Two leaf springs hold the pads of a truck brake down, and one removable part has to hold both springs. It spans the pad window of the caliper. A mechanic must free it by hand, by pressing a catch and sliding it outboard.

Datum: x outboard from the disc's middle, z from the axle, y = 0 in the centre.
- Inboard, a pocket under a lip: x = -74.5 to -59, z = 225 to 232, 46 mm wide with R20 corners.
- Outboard, a latch post 15 mm wide at x = 77 to 87. Its hook reaches on to x = 94, with its underside at z = 220 and 4.5 mm of gap below.
- Spring crowns at x = ±49, z = 227, each pushing up with 185 N. The inboard one moves to x = -1 as the pads wear.
- The catch, at x = 68.5 to 76.5, springs up from below and must stand in the part's way.

The rim passes at z = 250. Road salt and stone hits are normal. Volume is 200,000 a year.

A flat bar can't do this: the springs' crowns stand at z = 227, but the hook's underside is at 220. So the part is a 4 mm strip of S355, 38 mm wide, with a 12 mm joggle between x = 60 and 68. It is blanked, formed and zinc plated. The joggle has a 22 x 4.2 mm slot.

The inboard tongue tapers to 14 mm to enter the pocket's round corners. A shallow bead, 1 mm deep, bears on the springs. Outboard, a 19 x 16 mm slot drops over the post, and the web beyond it lies 6.7 mm under the hook. The catch rises into the same slot, between its end and the post. With the catch pressed, the part slides out 8.7 mm before the slot stops it. That clears the hook while the tongue is still over 5 mm under the lip.

The weakest section is beside the joggle's slot, where 16 mm of width remain: about 5 Nm there with worn pads gives 117 MPa.

The part in FreeCAD (millimetres):

```python
"""Retainer."""

import math

import FreeCAD as App
import Part
from FreeCAD import Vector

CHAMBER_Z = 241
RETAINER_T, RETAINER_W, RETAINER_Z, JOGGLE, BEAD = 4, 38, 228, 12, 1
RETAINER_X = (-73.5, 95.5, 99.5)
LATCH_X = (77, 87)
LATCH_W = 15
NOSE_W, SEAT_X, JOGGLE_X = 19, -59, (60, 68)


def both_sides(half):
    """A whole plan from the half with positive y."""
    return half + [(x, -y, *rest) for x, y, *rest in reversed(half) if y]


def fillet_at(shape, point, radius):
    """The shape with the edge whose middle is nearest to the point rounded."""
    edge = min(shape.Edges, key=lambda e: e.CenterOfMass.distanceToPoint(point))
    return shape.makeFillet(radius, [edge])


def fillet_along(shape, axis, radius):
    """The shape with all its edges parallel to the axis rounded."""
    edges = [e for e in shape.Edges if abs(e.tangentAt(e.FirstParameter).dot(axis)) > 0.999]
    return shape.makeFillet(radius, edges)


def outline(points, height):
    """A prism through the points, with rounded corners; a third number is that corner's own radius."""
    corners = [Vector(x, y, 0) for x, y, r in points]
    prism = Part.Face(Part.makePolygon(corners + corners[:1])).extrude(Vector(0, 0, height))
    for x, y, r in points:
        prism = fillet_at(prism, Vector(x, y, height / 2), r)
    return prism


def rectangle(length, width, x, z):
    """A horizontal rectangular wire centred on (x, 0, z)."""
    a, b = length / 2, width / 2
    corners = [Vector(x - a, -b, z), Vector(x + a, -b, z), Vector(x + a, b, z), Vector(x - a, b, z)]
    return Part.makePolygon(corners + corners[:1])


RETAINER_SLOT, RETAINER_EYE = (LATCH_X[1] - 9.2, 19, LATCH_W + 1, 1.5), (RETAINER_Z + (RETAINER_T - JOGGLE) / 2, 4.2, 22, 2)  # middle, length, width, corner


def retainer_form(width, over):
    """The retainer's sheet with its joggle and bead, before it is trimmed."""
    bottom, top = RETAINER_Z, RETAINER_Z + RETAINER_T
    start, end = RETAINER_X[0] - over, RETAINER_X[2] + over
    bend = math.atan2(JOGGLE, JOGGLE_X[1] - JOGGLE_X[0])
    miter = RETAINER_T / 2 * math.tan(bend / 2)
    upper = [(JOGGLE_X[0] + miter, top), (JOGGLE_X[1] + miter, top - JOGGLE)]
    lower = [(JOGGLE_X[0] - miter, bottom), (JOGGLE_X[1] - miter, bottom - JOGGLE)]

    profile = [(start, top), *upper, (end, top - JOGGLE), (end, bottom - JOGGLE), *reversed(lower), (start, bottom)]
    corners = [Vector(x, -width / 2, z) for x, z in profile]
    form = Part.Face(Part.makePolygon(corners + corners[:1])).extrude(Vector(0, width, 0))
    # inside and outside of the two bends
    for point, radius in (
        (lower[0], RETAINER_T),
        (upper[1], RETAINER_T),
        (upper[0], 2 * RETAINER_T),
        (lower[1], 2 * RETAINER_T),
    ):
        form = fillet_at(form, Vector(point[0], 0, point[1]), radius)

    slope = 2 * BEAD * math.tan(math.radians(55))
    bead = Part.makeLoft(
        [
            rectangle(114, 22, -1, RETAINER_Z),
            rectangle(114 - slope, 22 - slope, -1, RETAINER_Z - BEAD),
        ],
        True,
        True,
    )
    return form.fuse(bead).cut(bead.translated(Vector(0, 0, RETAINER_T)))


RETAINER_PLAN = both_sides([(RETAINER_X[0], 7, 2), (SEAT_X - 5, RETAINER_W / 2, 4), (RETAINER_X[1], RETAINER_W / 2, 2), (RETAINER_X[1], NOSE_W / 2, 1.5), (RETAINER_X[2], NOSE_W / 2, 2)])

middle, length, width, corner = RETAINER_SLOT
slot = Part.makeBox(length, width, CHAMBER_Z, Vector(middle - length / 2, -width / 2, 0))
slot = fillet_along(slot, Vector(0, 0, 1), corner)

middle, length, width, corner = RETAINER_EYE
eye = Part.makeBox(16, width, length, Vector(JOGGLE_X[0] - 4, -width / 2, middle - length / 2))
eye = fillet_along(eye, Vector(1, 0, 0), corner)

retainer = (
    retainer_form(RETAINER_W + 4, 2)
    .common(outline(RETAINER_PLAN, CHAMBER_Z))
    .cut(slot)
    .cut(eye)
)

result = retainer
Part.show(result)
```
